Two folding blades have to be carried on the bell of a drone's motor. The blades swing on their pivots, and the propeller goes on and off as a balanced unit.

Datum: the bell's seat, z = 0, on the rotor axis.
- Bell: 44 mm spigot standing 2 mm above a fan cover; four M4 threads on a 33 mm circle. Its centre boss and screw are 19 mm wide and stand 14.3 mm high.
- Blades: pivots 42 mm from the axis, opposite each other; root 9 mm thick with a 14.1 mm hole.
- On each pivot also two 1.5 mm washers and a disc spring set to 1.3 mm.
- A top plate joins the pivots: sockets for 14 mm, 1.5 mm deep, with M6 screws that must be tightened hard without changing the spring's force.
- Each blade pulls outward with about 5.2 kN at 3,200 rpm.
- Each blade lifts about 59 N in loaded hover; twice that is allowed for climbs and gusts. Half of the propellers hang upside down under their motors.
- 800 a year.

Blade pull and lift govern. The pull acts 6 mm above the bar, so even without help from the top plate a 14 mm post sees 31 N m at its foot, or 120 MPa round its M6 thread. The bar's middle lies 10 mm under the pull, so the bar sees bending and tension of about 185 MPa. Lift bends both too: 118 N some 0.4 m out makes 47 N m, or 150 MPa in the bar and 180 MPa at the post's foot. On the propellers under their motors this adds to the pull's, about 335 MPa in all in the bar and 300 MPa in the post. In 7075, which yields near 500 MPa, both are safe, and posts and bar are milled as one piece.

Post height follows from the stack: 9 + 3 + 1.3 + 1.5 = 14.8 mm. The top plate then seats on the posts, and its screws can be tight while the spring alone sets the friction.

The bar is 30 mm wide and 8 mm thick. Its middle widens to a 50 mm disc, because two of the four screws lie beside the bar's edges. Their heads are sunk below the surface.

Underneath, a 44 H6 register centres the hub on the bell, so that the balance is kept when the hub is refitted. A register with 0.1 mm of play would let the propeller sit 0.05 mm off the axis, and G6.3, to which the bell is balanced, allows 0.019 mm at 3,200 rpm. The bell's designer is asked to hold the spigot to 44 h6. With both measured after anodising, the play is 0.032 mm at most, which puts the propeller no more than 0.016 mm off. A 20 mm bore clears the bell's own screw.

The model, in FreeCAD:

```python
"""Propeller hub. Heights count from the motor's mounting face, so the bell's seat lies at z = 57."""

import math
import FreeCAD as App
import Part
from FreeCAD import Vector

PITCH = {3: 0.5, 4: 0.7, 5: 0.8, 6: 1, 8: 1.25}
CLEAR = {3: 3.4, 4: 4.5, 5: 5.5, 6: 6.6}
PIVOT_DISC = (28, 14.2, 0.8, 1.8, 1.3, 1)  # 680 N
BELL_HUB_D = 44
BELL_TOP = 57
PROP_CIRCLE = 33
PROP_SCREWS = [(u * PROP_CIRCLE / 2, v * PROP_CIRCLE / 2) for u, v in ((1, 0), (0, 1), (-1, 0), (0, -1))]
COVER_TOP = 55
PROP_HUB_D, PROP_BORE, PROP_SEAT, BAR_W, BAR_UNDER, BAR_TOP = 50, 20, 64, 30, 62, 70
PIVOT_R = 42
POST_D = 14
POST_THREAD = 16
WASHER_T = 1.5
BLADE_ROOT_T = 9
BLADE_Z = BAR_TOP + WASHER_T + BLADE_ROOT_T / 2
PIVOT_DISC_Z = BLADE_Z + BLADE_ROOT_T / 2 + WASHER_T
TOP_PLATE_Z = PIVOT_DISC_Z + PIVOT_DISC[4]
TOP_PLATE_SOCKET = 1.5
POST_TOP = TOP_PLATE_Z + TOP_PLATE_SOCKET  # the top plate is screwed hard on the posts; the disc springs alone set the friction
Z = Vector(0, 0, 1)


def rod(at, way, d, length):
    """A cylinder that starts at a point and runs along a direction."""
    return Part.makeCylinder(d / 2, length, Vector(*at), way)


def bar_face(z, radius):
    """The bar's outline, with blended corners where the lugs meet the hub's circle about the origin."""
    r, h = PROP_HUB_D / 2, BAR_W / 2
    cy = h + radius
    cx = math.sqrt((r + radius) ** 2 - cy ** 2)
    hx, hy = cx * r / (r + radius), cy * r / (r + radius)
    to_hub = Vector(-cx, -cy, 0).normalize()
    middle = (to_hub + Vector(0, -1, 0)).normalize() * radius
    mx, my = cx + middle.x, cy + middle.y

    edges = []
    for s in (1, -1):
        lug_start = Vector(s * PIVOT_R, -s * h, z)
        lug_tip = Vector(s * (PIVOT_R + h), 0, z)
        lug_end = Vector(s * PIVOT_R, s * h, z)
        blend_1 = [Vector(s * x, s * y, z) for x, y in ((cx, h), (mx, my), (hx, hy))]
        blend_2 = [Vector(-s * x, s * y, z) for x, y in ((hx, hy), (mx, my), (cx, h))]
        next_lug = Vector(-s * PIVOT_R, s * h, z)
        edges += [
            Part.Arc(lug_start, lug_tip, lug_end).toShape(),
            Part.LineSegment(lug_end, blend_1[0]).toShape(),
            Part.Arc(*blend_1).toShape(),
            Part.Arc(blend_1[2], Vector(0, s * r, z), blend_2[0]).toShape(),
            Part.Arc(*blend_2).toShape(),
            Part.LineSegment(blend_2[2], next_lug).toShape(),
        ]
    return Part.Face(Part.Wire(edges))


part = rod((0, 0, COVER_TOP), Z, PROP_HUB_D, BAR_UNDER - COVER_TOP)
part = part.fuse(bar_face(BAR_UNDER, 8).extrude(Z * (BAR_TOP - BAR_UNDER)))
for s in (1, -1):
    part = part.fuse(rod((s * PIVOT_R, 0, BAR_TOP), Z, POST_D, POST_TOP - BAR_TOP))
part = part.removeSplitter()
part = part.makeChamfer(0.4, [e for e in part.Edges if abs(e.CenterOfMass.z - POST_TOP) < 1e-4])

for s in (1, -1):
    part = part.cut(rod((s * PIVOT_R, 0, POST_TOP), -Z, 6, POST_THREAD))
    part = part.cut(rod((s * PIVOT_R, 0, POST_TOP), -Z, 6 - PITCH[6], POST_TOP))
part = part.cut(rod((0, 0, COVER_TOP), Z, BELL_HUB_D + 0.01, BELL_TOP - COVER_TOP))  # 44 H6 after anodising, on the bell's 44 h6: it keeps the balance
part = part.cut(rod((0, 0, COVER_TOP), Z, PROP_BORE, BAR_TOP))
for x, y in PROP_SCREWS:
    part = part.cut(rod((x, y, COVER_TOP), Z, CLEAR[4], BAR_TOP))
    part = part.cut(rod((x, y, PROP_SEAT), Z, 8, BAR_TOP))

result = part
Part.show(result)
```
